A motor stands upright between two side plates and drives a nut in front of it by a toothed belt. We need the upper cross piece that holds it. Five a year.

Datum: the drive's lower pivot, x forward, z up, y across.

- Side plates: inner faces at y = ±23, 5 mm thick. Each has a window of 6.5 x 6 mm with 1.1 mm corners, centred at x = −13, z = 96, and M3 screws at the same height, 6.75 mm either side. The screws enter your piece by 5 mm.
- Motor: 32 mm in diameter, axis at x = −26.7, front face at z = 99. It must be free to move 1 mm along x to tighten the belt.
- The motor hangs from a separate sliding plate, which rests on your piece at z = 99 and is locked by two M3 screws at x = −13, y = ±19.

The motor weighs about 0.4 kg. Its peak of 0.55 N m pulls the belt with 48 N, besides the belt's tension.

The piece is a bar from plate to plate with a ring behind it for the motor. It is milled from 6061-T6 as one part, 6 mm high, from z = 93 to 99, so its top face is the sliding plate's seat at the motor's front.

A tab at each end fills the plate's window with 0.06 mm of play and sets the height. Beside each tab are two M3 threads. The bar is 19.5 mm wide, which leaves 3 mm from each thread's centre to the edge.

The ring is 36 mm outside. Its opening is a slot, 32.2 mm wide and 1 mm longer along x, so the motor can slide toward and away from the belt but not sideways. The wall behind the motor is 1.4 mm. It is thinnest where the rear thread beside each tab ends, 0.7 mm from the opening. Both are enough because the sliding plate carries the motor and the belt's pull. Two M3 threads through the bar lock that plate.

The part in build123d (millimetres):

```python
"""Upper motor mount."""

import math
from collections import namedtuple
from build123d import *

LEAD_IN = 0.4  # chamfer on the ends of the tabs
PITCH = {2: 0.4, 2.5: 0.45, 3: 0.5, 4: 0.7, 5: 0.8, 6: 1}
SCREW_X = 10
PLATE_T = 5
PLATE_GAP = 46
PLATE_OUT = PLATE_GAP / 2 + PLATE_T
Window = namedtuple("Window", "x z w h pitch")  # a tab's place and size, and the distance between its two screws
UPPER_MOUNT = Window(-13, 96, 6.5, 6, 13.5)
WINDOW_CORNER = 1.1
TAB_PLAY, TAB_EDGE, CROSS_BLEND = 0.06, 3, 3.2
MOTOR_D = 32
MOTOR_FACE = UPPER_MOUNT.z + UPPER_MOUNT.h / 2
MOUNT_D, MOUNT_PLAY, BELT_TAKE_UP = 36, 0.2, 1
TENSION_SCREW_Y = 19
BELT_CENTRES = 36.7
MOTOR_X = SCREW_X - BELT_CENTRES
UP = (0, 0, 1)
SIDES = (-1, 1)


def at(x, y, z, out=UP):
    """A place on a face, whose z points out of the work."""
    return Plane((x, y, z), z_dir=out).location


def spun(*points):
    """A solid of revolution about z, from points (radius, z)."""
    return Solid.revolve(Face(Wire.make_polygon([(r, 0, z) for r, z in points])), 360, Axis.Z)


def cut(places, tool):
    with Locations(*places):
        add(tool, mode=Mode.SUBTRACT)


def bore(places, d, depth, lead=0.0):
    """Flat-bottomed or through holes, with a lead-in."""
    mouth = [(d / 2 + lead, 0), (d / 2, -lead)] if lead else [(d / 2, 0)]
    cut(places, spun((0, 0), *mouth, (d / 2, -depth), (0, -depth)))


def tapped(places, d, grip):
    """Blind threads for screws that enter by grip: tapped two pitches further, and drilled two more."""
    core, thread = (d - PITCH[d]) / 2, grip + 2 * PITCH[d]
    drilled = thread + 2 * PITCH[d]
    cut(places, spun((0, 0), (d / 2, 0), (d / 2, -thread), (core, -thread), (core, -drilled), (0, -drilled - core * math.tan(math.radians(20)))))


def tab_screws(window, y):
    return [at(window.x + s * window.pitch / 2, y, window.z, (0, math.copysign(1, y), 0)) for s in SIDES]


def tabs(window):
    """The two tabs of a piece that stands between the side plates, and the threads beside them."""
    with BuildSketch(Plane.XZ) as section:
        with Locations((window.x, window.z)):
            RectangleRounded(window.w - TAB_PLAY, window.h - TAB_PLAY, WINDOW_CORNER)
    bar = extrude(section.sketch, amount=PLATE_OUT, both=True, mode=Mode.PRIVATE)
    add(bar.solid().chamfer(LEAD_IN, None, bar.faces().filter_by(Axis.Y).edges()))
    tapped([p for s in SIDES for p in tab_screws(window, s * PLATE_GAP / 2)], 3, 10 - PLATE_T)


TENSION_SCREWS = [(UPPER_MOUNT.x, s * TENSION_SCREW_Y) for s in SIDES]


def cross_bar(window, centre, d):
    """Plan of a piece between the side plates: a bar from plate to plate, and a disc."""
    half = window.pitch / 2 + TAB_EDGE
    with BuildSketch() as plan:
        with Locations((window.x, 0)):
            Rectangle(2 * half, PLATE_GAP)
        with Locations((centre, 0)):
            Circle(d / 2)
        fillet([v for v in plan.vertices() if 1 < abs(v.Y) < PLATE_GAP / 2], CROSS_BLEND)
    return Plane.XY.offset(window.z - window.h / 2) * plan.sketch


def motor_ring(window):
    """A mount that goes round the motor, and leaves it free lengthwise and toward the belt."""
    plan = cross_bar(window, MOTOR_X, MOUNT_D)
    with BuildPart() as mount:
        extrude(plan, amount=window.h)
        tabs(window)
        with BuildSketch(Plane.XY.offset(window.z)):
            with Locations((MOTOR_X, 0)):
                SlotCenterToCenter(BELT_TAKE_UP, MOTOR_D + MOUNT_PLAY)
        extrude(amount=window.h / 2, both=True, mode=Mode.SUBTRACT)
    return mount.part


with BuildPart() as mount:
    add(motor_ring(UPPER_MOUNT))
    bore([at(x, y, MOTOR_FACE) for x, y in TENSION_SCREWS], 3, UPPER_MOUNT.h)  # M3

result = mount.part
```
